Design the removable back cover of a robot's upper arm. Sizes in mm; origin at the shoulder axis on the joint face, x toward the elbow, z out of the arm.

- The arm's rim: ends of radius 109 at x = 0 and 86 at x = 440, joined by slightly hollow sides of radius 3,000. A flat seal lies between.
- The rim has 26 M4 threads, 10.5 deep, 6.5 inside the outline: five round each end at 45°, eight along each side at a pitch of 48.9.
- Inside, a cable bundle 16 thick runs with its middle 12 beyond the joint face, from (284, 58) to the elbow axis.
- The belt's guard also stands out of the arm: at (302.5, 0) a round cup 54 across reaches 9 beyond the joint face, on a step 82 across that reaches 1 beyond it.
- Goods and people may brush against the outside: no sharp edge, and no screw head standing proud.
- Dusty hall, occasional knocks; the cover comes off to change a belt.
- Make 60 a year.

The cables reach 12 + 8 = 20 mm past the joint, so this is a shallow dish. A356 cast in sand gives its large roundings from a cheap pattern and takes knocks; only the rim is faced and the screw holes are cut.

It is 24 deep outside and 20 inside, which leaves a 4 mm roof and just holds the soft bundle. The outer edge is rounded over the full 24. With a rim 13 wide and an inner fillet of 8, the wall thins steadily from 13 at the joint to about 4 at the roof.

The 26 screws have button heads (ISO 7380), 2.2 high, and go through the solid rim; cap heads, 4 high, would stand about 3 proud. Their heads sit in 8 mm counterbores, on seats 11 from the joint, so that their outer edges come about level with the rounded surface and the rest lies below it. A 20 mm screw then reaches about 8 into the arm's thread, after the seal.

On their outer side the counterbores break out through the rounding at as little as 30°, which would cut a hand. So a chamfer mill takes 0.4 off the edges of all 26, and off the rim's outer edge. Its 45° face still leaves corners of about 30 + 45 = 75° at the counterbores, and an abrasive brush rounds these. The program notes the break but doesn't draw it.

CAD program (CadQuery, mm):

```python
"""Upper arm rear cover."""

import math
import cadquery as cq


def polar(r, angle, centre=(0, 0)):
    return centre[0] + r * math.cos(math.radians(angle)), centre[1] + r * math.sin(math.radians(angle))


def lean(height, degrees=1.5):
    """How far a drafted wall leans over its height."""
    return height * math.tan(math.radians(degrees))


class Link:
    def __init__(self, length, r1, r2, waist, spaces):
        self.length = length
        self.r1 = r1
        self.r2 = r2
        self.waist = waist  # radius of the hollow sides
        self.spaces = spaces  # between the cover screws of one side


UPPER_L = 440
M = {2.5: 2.9, 3: 3.4, 4: 4.5, 5: 5.5, 6: 6.6, 8: 9, 10: 11, 12: 13.5, 16: 17.5}  # ISO 273 holes
STOCK = 3  # left on cast faces that are machined
UPPER = Link(UPPER_L, 109, 86, 3000, 9)
EDGE = 24
SCREW_INSET = 6.5
SCREW_SEAT = 11
SCREW_SINK = 8
COVER_T = 4
COVER_RIM = 13
COVER_FILLET = 8


def waist_centre(link):
    x = ((link.waist + link.r1) ** 2 - (link.waist + link.r2) ** 2 + link.length ** 2) / (2 * link.length)
    return cq.Vector(x, math.sqrt((link.waist + link.r1) ** 2 - x * x))


def tangent_points(link, inset):
    centre, end = waist_centre(link), cq.Vector(link.length, 0)
    return centre.normalized() * (link.r1 - inset), end + (centre - end).normalized() * (link.r2 - inset)


def link_outline(link, z, inset=0):
    """The closed outline of a link at height z."""
    a, b = [(point.x, point.y) for point in tangent_points(link, inset)]
    x = (a[0] + b[0]) / 2
    y = half_width(link, x, inset)
    return (
        cq.Workplane("XY", origin=(0, 0, z))
        .moveTo(*a)
        .threePointArc((inset - link.r1, 0), (a[0], -a[1]))
        .threePointArc((x, -y), (b[0], -b[1]))
        .threePointArc((link.length + link.r2 - inset, 0), b)
        .threePointArc((x, y), a)
        .close()
    )


def half_width(link, x, inset):
    centre = waist_centre(link)
    return centre.y - math.sqrt((link.waist + inset) ** 2 - (x - centre.x) ** 2)


def cover_screws(link):
    """Evenly spaced along both sides, and every 45 degrees round the ends."""
    step = link.length / link.spaces
    side = [(k * step, half_width(link, k * step, SCREW_INSET)) for k in range(1, link.spaces)]
    first = [polar(link.r1 - SCREW_INSET, 90 + 45 * k) for k in range(5)]
    second = [polar(link.r2 - SCREW_INSET, 45 * k - 90, (link.length, 0)) for k in range(5)]
    return first + [(x, -y) for x, y in side] + second + side[::-1]


def cover_room(link):
    """The hollow of a cover whose rim is at z = 0."""
    return (
        link_outline(link, -2 * STOCK, COVER_RIM - lean(2 * STOCK, 2))
        .extrude(EDGE - COVER_T + 2 * STOCK, taper=2)
        .faces(">Z").edges().fillet(COVER_FILLET)
    )


def cover_outside(link):
    return (
        link_outline(link, -STOCK, -lean(STOCK))
        .extrude(EDGE + STOCK, taper=1.5)
        .faces(">Z").edges().fillet(EDGE)
    )


link = UPPER

below_joint = cq.Workplane("XY").rect(4 * link.length, 4 * link.length).extrude(-2 * STOCK)

cover = cover_outside(link).cut(cover_room(link)).cut(below_joint)
cover = (
    cover.copyWorkplane(cq.Workplane("XY", origin=(0, 0, EDGE)))
    .pushPoints(cover_screws(link))
    .cboreHole(M[4], SCREW_SINK, EDGE - SCREW_SEAT)
)

result = cover
```
